Two painted steel leaf springs lie one above the other in a prosthetic foot and bend at every step. At their root they must be held apart by 1 to 2 mm, so that they don't rub farther out. Design what goes between them.

Measure from the leaves' root end, along the leaves. Both are 45 mm wide, with a rounded root end, and begin to narrow at 58 mm. Two M8 bolts go through the whole stack at 13 mm, 8.5 mm to either side of the middle. The seat above is flat up to 28 mm; then it curves away and the leaves roll onto it.

Forefoot load reaches 140 Nm. Levered from the bolts to the end of the flat, this presses the leaves together with about 9 kN. Some damp gets in. We need 1,000 a year.

A flat plate is enough: both leaves back it over its whole face, so it is squeezed but can't bend by itself. Even if the 9 kN fell on a band only 10 mm long, 43 mm of width would bring it to 21 MPa. Aluminium 7075-T6 carries that easily and adds little mass. It is laser cut from 1.52 mm sheet, which sets the gap, and black anodised against damp.

The plate runs to 58 mm, where the leaves start to narrow. It thus supports them over the whole length on which they roll, and nowhere shows beyond their tapering edges.

It is 43 mm wide and starts 1 mm in from the root end, so at the sides and the root its edge stays 1 mm inside the leaves. The root end is rounded as theirs is, and the front corners have a radius of 4 mm. Two 9 mm holes give the M8 bolts normal clearance and keep the plate in place.

The model, in CadQuery:

```python
"""Leaf spacer."""

import cadquery as cq

LEAF_HALF = 22.5
SPACER, SPACER_HALF, SPACER_LENGTH = 1.52, 21.5, 58
LEAF_BOLT_D = 8
LEAF_BOLT_AT = 13
LEAF_BOLT_Y = 8.5
CLEARANCE = {4: 4.5, 5: 5.5, 6: 6.6, 8: 9}  # ISO 273 medium holes

LEAF_BOLTS = [(LEAF_BOLT_AT, way * LEAF_BOLT_Y) for way in (-1, 1)]

start = LEAF_HALF - SPACER_HALF

spacer = (
    cq.Workplane("XY", origin=(start, 0, 0))
    .box(SPACER_LENGTH - start, 2 * SPACER_HALF, SPACER, centered=(False, True, False))
    .edges("|Z and <X")
    .fillet(SPACER_HALF - 1)
    .edges("|Z and >X")
    .fillet(4)
    .faces(">Z")
    .workplane(origin=(0, 0, 0))
    .pushPoints(LEAF_BOLTS)
    .hole(CLEARANCE[LEAF_BOLT_D])
)

result = spacer
```
